- Needed: a grey facing for the floor of a control recess in the front of a laboratory machine.
- The recess is a folded steel pan, 203 × 91 mm inside and 25 mm deep, with 1.5 mm inside bend radii round its floor.
- Five controls pass through facing and floor on the recess's horizontal centre line. From its middle, right positive: a toggle switch at -74 mm, a selector at -37, key switches at 0, 37 and 74.
- The toggle has a 12 mm thread and a 16 mm hexagon in front. The others have 22 mm threads and 30 mm bezels.
- Nuts behind the floor clamp each control.
- Wear: fingers, knocks from keys, wiping with a damp cloth. Room temperature.
- Volume: 20 a year.

This is a thin skin that must lie flat round five controls and survive keys knocking against it. Polycarbonate film takes knocks without cracking. I choose 0.5 mm with adhesive on its back, and cut it by laser, as 20 a year don't pay for a die.

The film measures 195 × 77 mm. It stops 4 mm short of the recess's side walls and 7 mm short of top and bottom. Both margins exceed the 1.5 mm bend radii, so no edge climbs a bend and lifts.

Four holes are 22.3 mm and one is 12.2 mm, which gives the threads 0.2 to 0.3 mm of play. The 30 mm bezels cover almost 4 mm of film round each large hole, and the toggle's hexagon covers 1.9 mm. The controls so hide the cut edges and pin the film down as well as the adhesive does. The corners are rounded to 2 mm.

The model, in build123d:

```python
"""Recess overlay."""

from build123d import *

RIGHT = (1, 0, 0)
BACK = (0, 1, 0)
FRONT = (0, -1, 0)
ORIGIN, CUT = (0, 0, 0), Mode.SUBTRACT
ON_BASE = (Align.CENTER, Align.CENTER, Align.MIN)


def facing(point, way, across=None):
    """A place whose z axis points along way."""
    across = across or (BACK if abs(Vector(way).normalized().X) > 0.99 else RIGHT)
    return Plane(point, x_dir=across, z_dir=way).location


def pair(half, middle=0):
    return middle - half, middle + half


SKIN = 1.5
SKIN_Z1 = 1100
SLOPE = 47
KNEE_Z = SKIN_Z1 - SLOPE
RECESS_W, RECESS_H, RECESS_D, RECESS_X, RECESS_Z = 203, 91, 25, 713.5, 808.5
CONTROL_HOLE = 22.3
KEY_PITCH = 37
OVERLAY_T = 0.5
CONTROL_GRIP, RECESS_FACE = SKIN + OVERLAY_T, RECESS_D - OVERLAY_T


def on_slope(x):
    return facing((x, SLOPE / 2, KNEE_Z + SLOPE / 2), (0, -1, 1)) * Pos(0, 0, OVERLAY_T)


AT_SELECTORS = [on_slope(120), facing((RECESS_X - KEY_PITCH, RECESS_FACE, RECESS_Z), FRONT)]
AT_KEYS = [facing((RECESS_X + KEY_PITCH * k, RECESS_FACE, RECESS_Z), FRONT) for k in range(3)]
AT_TOGGLE = facing((RECESS_X - 2 * KEY_PITCH, RECESS_FACE, RECESS_Z), FRONT)


def boss(d, zs, *places, mode=Mode.ADD):
    """A cylinder between two heights, on the z axis of each place."""
    with Locations(*[(place if isinstance(place, Location) else Pos(*place)) * Pos(0, 0, min(zs)) for place in places or [ORIGIN]]):
        Cylinder(d / 2, abs(zs[1] - zs[0]), align=ON_BASE, mode=mode)


def bore(d, zs, *places):
    boss(d, zs, *places, mode=CUT)


def seen_from(piece, *places):
    """Places of the product, in the coordinates of the piece that stands at piece."""
    return [piece.inverse() * place for place in places]


def outline(points, plane=Plane.XY):
    """A polygon; a third number rounds that corner."""
    with BuildSketch(plane) as sketch:
        corners = [point[:2] for point in points]
        area = sum(a[0] * b[1] - a[1] * b[0] for a, b in zip(corners, corners[1:] + corners[:1]))
        Polygon(*(corners if area > 0 else corners[::-1]), align=None)
        for u, v, radius in (point for point in points if len(point) > 2):
            fillet(sketch.vertices().sort_by_distance((u, v, 0))[0], radius)
    return sketch.sketch


def prism(points, span, plane=Plane.XY, mode=Mode.ADD):
    extrude(outline(points, plane.offset(span[0])), span[1] - span[0], dir=plane.z_dir, mode=mode)


def rectangle(us, vs, radius=None):
    return [(u, v, radius) if radius else (u, v) for u, v in ((us[0], vs[0]), (us[1], vs[0]), (us[1], vs[1]), (us[0], vs[1]))]


def recess_holes(piece):
    bore(CONTROL_HOLE, (-CONTROL_GRIP, 0), *seen_from(piece, *AT_KEYS, AT_SELECTORS[1]))
    bore(12.2, (-CONTROL_GRIP, 0), *seen_from(piece, AT_TOGGLE))


with BuildPart() as overlay:
    prism(rectangle(pair(RECESS_W / 2 - 4), pair(RECESS_H / 2 - 7), 2), (-OVERLAY_T, 0))
    recess_holes(AT_KEYS[0])

result = overlay.part
```
